Small children lay out a program with two-stud command tiles, ten to a set and 200,000 a year, which a camera above the board then reads. Each tile covers two studs 16 mm apart, 10.4 mm across and 2.4 mm high with the top edge rounded by 0.3 mm, inside a cell of 32 x 16 mm with other tiles on all sides; its printed face must be smooth and lie 8 mm above the deck, level with the reference markers. A four-year-old presses it on, often askew, and must get it off again with 5 N or less.

Five newtons is little for two studs, so this tile has no tube between them. Three short ribs touch each stud instead. Those on the long sides have 0.04 mm interference on the stud's diameter, which is 0.02 mm at each rib. Those at the stiff round ends have half of that, 0.01 mm at each rib, because the wall gives less there. Studs and ribs must be tuned in their tools to 0.01 mm, as a usual moulding tolerance of 0.05 mm is more than the whole grip. I expect 2 to 4 N of pull, to be tested.

The lead-in on each rib is 0.6 mm wide and 1.2 mm high, so a tile laid askew finds both studs first. That leaves 0.7 mm of straight grip below the stud's rounded top edge.

It is moulded in ABS, 31.8 x 15.8 mm with fully round ends, which leaves 0.2 mm to its neighbours. Walls and top are 1.5 mm. The gate can sit in the middle of the top, where print covers it, so the seating rim needs no trimming. The upper edge is rounded by 0.8 mm for small fingers.

The part in CadQuery (millimetres):

```python
"""Oval tile."""

import math

import cadquery as cq

PITCH = 16
GAP = 0.2  # every outline is this much under its grid size
CORNER_R = (PITCH - GAP) / 2
PLATE_H = 8
TILE_EDGE_R = 0.8
STUD_D = 10.4
STUD_H = 2.4
DRAFT = 0.5  # the upright faces of bricks, plates and tiles lean by this
WALL = 1.5
RIB = 1.1
TILE_GRIP, END_GRIP = 0.04, 0.02  # interference on a stud's diameter, half of it at each rib; light, for a small child's fingers; the second at the stiff ends
GRIP_Z = 0.2  # the ribs end this far above the rim
TILE_LEAD_IN = (0.6, 1.2)  # wide and high, so that a tile laid askew finds its studs before it grips
ROOT_R = 0.4  # inside corners


def oval(columns, height, edge_r, inset=0):
    """A drafted oval block on the stud grid, rounded at its top."""
    width, length = columns * PITCH - GAP - 2 * inset, PITCH - GAP - 2 * inset
    return (
        cq.Workplane("XY")
        .slot2D(width, length)
        .extrude(height, taper=DRAFT)
        .faces(">Z")
        .edges()
        .fillet(edge_r)
    )


def grip_rib(grip, top, lead_in):
    """A rib from the wall at +x to the stud at the origin."""
    tip, root = (STUD_D - grip) / 2, CORNER_R - WALL / 2
    wide, high = lead_in
    spread = 2 * (top - STUD_H) * math.tan(math.radians(DRAFT))
    upper = (
        cq.Workplane("XY", origin=((tip + root) / 2, 0, STUD_H))
        .rect(root - tip, RIB)
        .workplane(offset=top - STUD_H)
        .rect(root - tip + spread, RIB + spread)
        .loft(ruled=True)
    )
    lower = (
        cq.Workplane("XZ")
        .polyline(
            [
                (tip, STUD_H),
                (tip, GRIP_Z + high),
                (tip + wide, GRIP_Z),
                (root, GRIP_Z),
                (root, STUD_H),
            ]
        )
        .close()
        .extrude(RIB / 2, both=True)
    )
    return upper.union(lower)


def tile(columns, ribs):
    """A smooth cap for one or two studs; ribs: (stud's x, direction, interference), three to a stud"""
    ceiling = PLATE_H - WALL
    body = oval(columns, PLATE_H, TILE_EDGE_R).cut(oval(columns, ceiling, ROOT_R, WALL))
    for x, angle, grip in ribs:
        rib = grip_rib(grip, ceiling, TILE_LEAD_IN)
        body = body.union(rib.rotate((0, 0, 0), (0, 0, 1), angle).translate((x, 0, 0)))
    return body


sides = [(x, angle, TILE_GRIP) for x in (-PITCH / 2, PITCH / 2) for angle in (90, 270)]

result = tile(2, sides + [(PITCH / 2, 0, END_GRIP), (-PITCH / 2, 180, END_GRIP)])
```
